Two signal contacts in a car charging socket tell the charger which cable is plugged in and whether the car is ready, at up to 12 V and 20 mA. Each receives a 3 mm pin. Taking the socket's rim as datum, the power contacts' mouths lie 13.7 mm deep; the signal must part well before them as the plug is drawn, with its mouth 21.7 mm deep. The socket offers a bore of 5.7 mm there, widening to 5.9 mm at a step 31.9 mm deep, then 7 mm back to a retainer face 36.2 mm deep, whose hole is 4.9 mm. A 0.5 mm² wire is connected behind, within a sleeve that ends 52 mm deep; a slot 3 mm wide in the sleeve's upper side, open from 44.2 mm deep to that end, gives access from above. Rain can enter the socket at -30 to 50 °C and must not get past; an O-ring of 1.5 mm cord fits the 7 mm bore. The yearly need is 40,000.

At 20 mA a tarnish film can spoil the signal, so this contact is gold plated. The body is turned from phosphor bronze, which gives springy fingers.

Its length sets the switching order. From the back of the shoulder, 36.2 mm deep, the sleeve runs 14.5 mm forward to a mouth 21.7 mm deep. That is 8 mm behind the power contacts, so the charger loses the signal and can cut the load before they part.

Two cuts 10 mm long make four fingers in the 4.5 mm sleeve. A band of 2.85 mm bore at the mouth grips the 3 mm pin, and each finger opens 0.075 mm. Behind it the bore is 3.3 mm, so the pin touches only the band.

A 6.5 mm shoulder is trapped between step and retainer. It carries the O-ring in a groove, and solid metal behind the pin's bore blocks the way through the middle. The wire enters a 1.8 mm bore in the tail, under an M2.5 set screw that allows it to be replaced.

CAD program (FreeCAD, mm):

```python
"""Pilot contact."""

import math

import FreeCAD as App
import Part
from FreeCAD import Vector

# sleeve, band, relief, length, slit, wire, screw
SIGNAL_CONTACT = (4.5, 2.85, 3.3, 14.5, 10, 1.8, 2.5)
BAND_L, MOUTH, SLIT_W, RELIEF_END, BORE_FLOOR = 1.8, 0.3, 0.6, 4.5, 4
SHOULDER, SHOULDER_T, GROOVE_Z, GROOVE_W = 1, 4, 2, 2  # the shoulder has a groove for an O-ring
TAIL_L, WIRE_L, SET_Z = 14, 9, -10  # the tail is a pillar terminal


def cylinder(radius, start, end):
    """A cylinder on the Z axis between two heights."""
    return Part.makeCylinder(radius, end - start, Vector(0, 0, start))


def contact(sleeve, band, relief, top, slit, wire, screw):
    """A sleeve slit into four fingers that the pin spreads, and a tail that clamps the wire; Z = 0 is the back of the shoulder."""
    r, band, relief, wire = sleeve / 2, band / 2, relief / 2, wire / 2
    point, drilled, end = 1 / math.tan(math.radians(59)), band - 0.05, WIRE_L - TAIL_L

    shoulder = cylinder(r + SHOULDER, 0, SHOULDER_T)
    groove = cylinder(r + SHOULDER, GROOVE_Z - GROOVE_W / 2, GROOVE_Z + GROOVE_W / 2)
    body = cylinder(r, -TAIL_L, top).fuse(shoulder.cut(groove)).removeSplitter()

    bore = Part.makeCone(0, drilled, drilled * point, Vector(0, 0, BORE_FLOOR - drilled * point)).multiFuse([
        cylinder(drilled, BORE_FLOOR, RELIEF_END),
        cylinder(relief, RELIEF_END, top - BAND_L),
        cylinder(band, top - BAND_L, top - MOUTH),
        Part.makeCone(band, band + MOUTH, MOUTH, Vector(0, 0, top - MOUTH)),
    ])
    wire_hole = cylinder(wire, -TAIL_L, end).fuse(Part.makeCone(wire, 0, wire * point, Vector(0, 0, end)))
    body = body.cut(bore).cut(wire_hole)

    body = body.cut(Part.makeCylinder(screw / 2, sleeve, Vector(0, 0, SET_Z), Vector(0, 1, 0)))

    slits = Part.makeBox(2 * sleeve, SLIT_W, slit, Vector(-sleeve, -SLIT_W / 2, top - slit)).fuse(
        Part.makeBox(SLIT_W, 2 * sleeve, slit, Vector(-SLIT_W / 2, -sleeve, top - slit)))
    return body.cut(slits.removeSplitter()).removeSplitter()


def make_pilot_contact():
    return contact(*SIGNAL_CONTACT)


result = make_pilot_contact()
Part.show(result)
```
